We need a seat that holds the two wheel gearmotors of a small classroom robot in line, end to end on a circuit board. Datum: board top, midway between the wheels, y along the shafts.

- **Motors:** 10 mm wide, 12 mm high, shaft axes 7 mm above the board, gearbox faces at y ±28.
- **Gearboxes:** open, with a 3.4 mm gap between plates from y 23.8 to 27.2. Low in that gap, a pillar reaches 3.9 mm from the centre line.
- **Cans:** y 5.5 to 19, 12 mm round underneath with flats 10 mm apart.
- **Board:** 1.6 mm thick, with 2.15 mm holes at y ±12.
- **Brackets:** they press the motors down and leave 10.4 mm of width at the board.

Stall torque is 0.12 N m per motor. Indoor use; 3,000 a year.

The bed has to fix height, direction and end position of both motors, so I make it one piece: any error between two separate seats would show as wheels out of line. It is moulded in ABS, all its features pulling straight up or down.

The floor is 1 mm thick, which puts a 12 mm motor's axis at 7 mm. It is 10.2 mm wide, inside the brackets, and 56 mm long, to reach both gearbox faces.

Two keys per gearbox, 3.25 mm long and 1.5 mm high, enter the 3.4 mm gap and leave 0.15 mm of end play. They stand at the outer edges, clear of the pillar. The cans are round below and would rock on a flat floor, so two pairs of chocks with a 6.03 mm radius cradle each one.

Two 2 mm pegs, 1.4 mm long, locate the bed and end inside the board's thickness. The brackets' pressure holds it down, so it needs no screws.

The part in build123d (millimetres):

```python
"""Motor bed. The rigid seat of both gearmotors, which keeps their shafts in line. Z = 0 lies on the chassis"""

from math import radians, tan
from build123d import *

SIDES = (-1, 1)
DRAFT = 1
EDGE = 0.3
PEG_D = 2
PEG_L = 1.4
MOTOR_W = 10
MOTOR_H = 12
MOTOR_Y = 28
PLATE_T = 0.8
MID_PLATE = 4.2
BED_T, BED_PEG_Y, BED_RIB, BED_RIB_H, CHOCKS_Y = 1, 12, 1.15, 1.5, (7.5, 17)
BAY_W = MOTOR_W + 0.2


def rounded_outline(*corners):
    """A face through corners (x, y) or (x, y, radius)."""
    with BuildSketch() as outline:
        Polygon(*[c[:2] for c in corners], align=None)
        for x, y, radius in (c for c in corners if len(c) == 3):
            fillet(outline.vertices().sort_by_distance((x, y, 0))[0], radius)
    face = outline.face()
    return face if face.normal_at().Z > 0 else -face


def revolved(*corners):
    """A solid of revolution about Z through corners (r, z) or (r, z, radius)."""
    with BuildPart() as solid:
        revolve(Plane.XZ * rounded_outline(*corners), Axis.Z)
    return solid.part


def peg(length=PEG_L):
    """A locating peg on Z = 0, with draft and a lead-in."""
    r = PEG_D / 2
    tip = r - length * tan(radians(DRAFT))
    return revolved((0, 0), (r, 0), (tip, length - EDGE), (tip - EDGE, length), (0, length))


key_y, key_l, chock_w = MOTOR_Y - (PLATE_T + MID_PLATE) / 2, MID_PLATE - PLATE_T - 0.15, 2.8
with BuildPart() as bed:
    with BuildSketch():
        RectangleRounded(BAY_W, 2 * MOTOR_Y, 0.5)
    extrude(amount=BED_T, taper=DRAFT)
    with BuildSketch(Plane.XY.offset(BED_T)):  # keys that enter between the front plates of each gearbox
        with GridLocations(MOTOR_W - BED_RIB + 0.15, 2 * key_y, 2, 2):
            Rectangle(BED_RIB, key_l)
    extrude(amount=BED_RIB_H, taper=DRAFT * 0.6)
    chamfer(bed.edges().group_by(Axis.Z)[-1].filter_by(Axis.X), EDGE)
    with BuildSketch(Plane.XY.offset(BED_T)):  # chocks under the round side of each can
        for y in CHOCKS_Y:
            with GridLocations(MOTOR_W - chock_w, 2 * y, 2, 2):
                Rectangle(chock_w, BED_RIB)
    chocks = extrude(amount=BED_RIB_H, taper=DRAFT, mode=Mode.PRIVATE)
    add(chocks - Pos(0, 0, BED_T + MOTOR_H / 2) * Cylinder(MOTOR_H / 2 + 0.03, 2 * MOTOR_Y, rotation=(90, 0, 0), mode=Mode.PRIVATE))
    with Locations(*[Location((0, side * BED_PEG_Y), (180, 0, 0)) for side in SIDES]):
        add(peg())

result = bed.part
```
